- Two aluminium plates hold the bushes of a drone's two wing pins. This part stands between them, keeps the bushes in line and stops the plates sliding on each other.
- Datum: the middle of the line through both wing pivots.
- Plates: 8.1 apart, 3 and 2 thick, reaching 28 below and 32.5 above the line. They are flat only within 5.6 of the middle.
- One M3 plate screw passes 23 below the line.
- The folded wings leave 15 of width between them.
- Wing pivots: 27 to either side. Worst case: one wing, loaded at 4 g and swept 44 degrees down, pushes the plates in opposite directions along its span, with 920 N at its pivot.
- Need: 60 a year.

Screws in clearance holes would let the plates creep under 920 N, so the shear goes through two 3 x 12 dowels pressed into this web. They stand 15 below and 7 above the pivot line. The 920 N are 662 along the line and 639 across it. The upper dowel takes (662 x 15 + 639 x 27) / 22 = 1,240 N along and 320 across, or about 180 MPa.

The web is a 6 x 38 bar of 6061, milled and faced to 8.1, so it also sets the plates' spacing. At 6 wide it stands wholly on their flat middle, stays clear of the folded wings and leaves 1.5 beside each dowel. A 3.2 hole passes the plate screw.

Both dowels must carry load, so neither can have a slot. The web is clamped between its own two plates, and all three are drilled and reamed together to 2.98, which grips the dowels. The plates' holes alone are then opened to 3.02, so that the plates slide onto them. They then stay together as a set.

CAD program (CadQuery, mm):

```python
"""Pivot web. Stands between the pivot plates; its dowels keep the wings' bushes in line and take the plates' shear.
x runs along the line through the wing pivots, which lies at y = 639; y points up, and z = 0 is midway between the plates."""

import cadquery as cq

SLOT_N = 4.05
DOWEL_FIT = 0.02
SPACER_BORE = 3.2
POST_Z0 = 616
PIVOT_WEB_W, PIVOT_WEB_Z, DOWEL, DOWEL_Z = 6, (612, 650), (3, 12), (624, 646)

web = (
    cq.Workplane("XY", origin=(0, sum(PIVOT_WEB_Z) / 2, 0))
    .rect(PIVOT_WEB_W, PIVOT_WEB_Z[1] - PIVOT_WEB_Z[0])
    .extrude(SLOT_N, both=True)
    .edges("|Z")
    .fillet(1)
)

holes = (
    cq.Workplane("XY")
    .pushPoints([(0, POST_Z0)])
    .circle(SPACER_BORE / 2)
    .extrude(SLOT_N, both=True)
    .pushPoints([(0, z) for z in DOWEL_Z])
    .circle((DOWEL[0] - DOWEL_FIT) / 2)
    .extrude(SLOT_N, both=True)
)

result = web.cut(holes)
```
